Behind the piston of an air cylinder, the rod ends in an M12x1.25 tail that stands out 19 mm from the piston's rear face (datum), and this nut clamps the piston there at 45 N m and takes up to 3,364 N when the rod pulls. It must also carry a loose plastic sleeve, 27 mm long with a 20.2 mm bore, whose inner lip lies against the datum, 2.3 mm thick and 18.4 mm in bore, and may not be squeezed. At the end of the stroke the nut dives into a well 32 mm across and 45.5 mm deep from the datum; 20,000 are needed a year.

A plain nut would clamp the piston but leave the sleeve without support. This one is a long nut whose body is the sleeve's core: 19.96 mm across up to the sleeve's end at 27 mm, then a 17 mm hexagon 7 mm long, where a socket can reach it.

The front steps down to 18 mm for 2.5 mm. The sleeve's 2.3 mm lip sits in that step with 0.2 mm of play, so the clamp runs through metal alone.

At this volume it is cold formed hollow with its hexagon from C10C, then pierced, tapped and zinc plated. Thread is cut only over the first 19 mm, as far as the tail reaches. Beyond that the bore is 13 mm, which saves mass and leaves 2 mm of wall at the flats. Tightening twists that wall at about 71 MPa, which C10C bears.

The total length is 34 mm, so 11.5 mm stays free in the well.

CAD program (CadQuery, mm):

```python
"""Piston nut. Tightened to 45 N m, it clamps the piston metal to metal, and carries the rear sleeve."""

import math

import cadquery as cq

LEAD = 0.5  # lead-in chamfers
CUSHION_L = 22  # sealed travel
LIP_BELOW_BUFFER = 1.5
SLEEVE_TAPER_L = 3.5
SLEEVE_L = LIP_BELOW_BUFFER + CUSHION_L + SLEEVE_TAPER_L
STEP_D, STEP_L = 18, 2.5  # on rod and piston nut: holds the sleeve's inner lip
ROD_D = 19.96  # the rod's diameter, which the nut's body shares
TAIL_D = 12
PISTON_NUT_AF, PISTON_NUT_HEX_L, PISTON_NUT_THREAD_L = 17, 7, 19
PISTON_NUT_L = SLEEVE_L + PISTON_NUT_HEX_L
PISTON_NUT_HOLLOW_D = 13

hexagon = (
    cq.Workplane("XY", origin=(0, 0, SLEEVE_L))
    .polygon(6, PISTON_NUT_AF / math.cos(math.pi / 6))
    .extrude(PISTON_NUT_HEX_L)
)

result = (
    cq.Workplane("XY")
    .circle(STEP_D / 2)
    .extrude(STEP_L)
    .faces(">Z")
    .workplane()
    .circle(ROD_D / 2)
    .extrude(SLEEVE_L - STEP_L)
    .union(hexagon)
    .faces("<Z")
    .workplane()
    .cskHole(TAIL_D, TAIL_D + 2 * LEAD, 90)
    .faces(">Z")
    .workplane()
    .hole(PISTON_NUT_HOLLOW_D, PISTON_NUT_L - PISTON_NUT_THREAD_L)
)
```
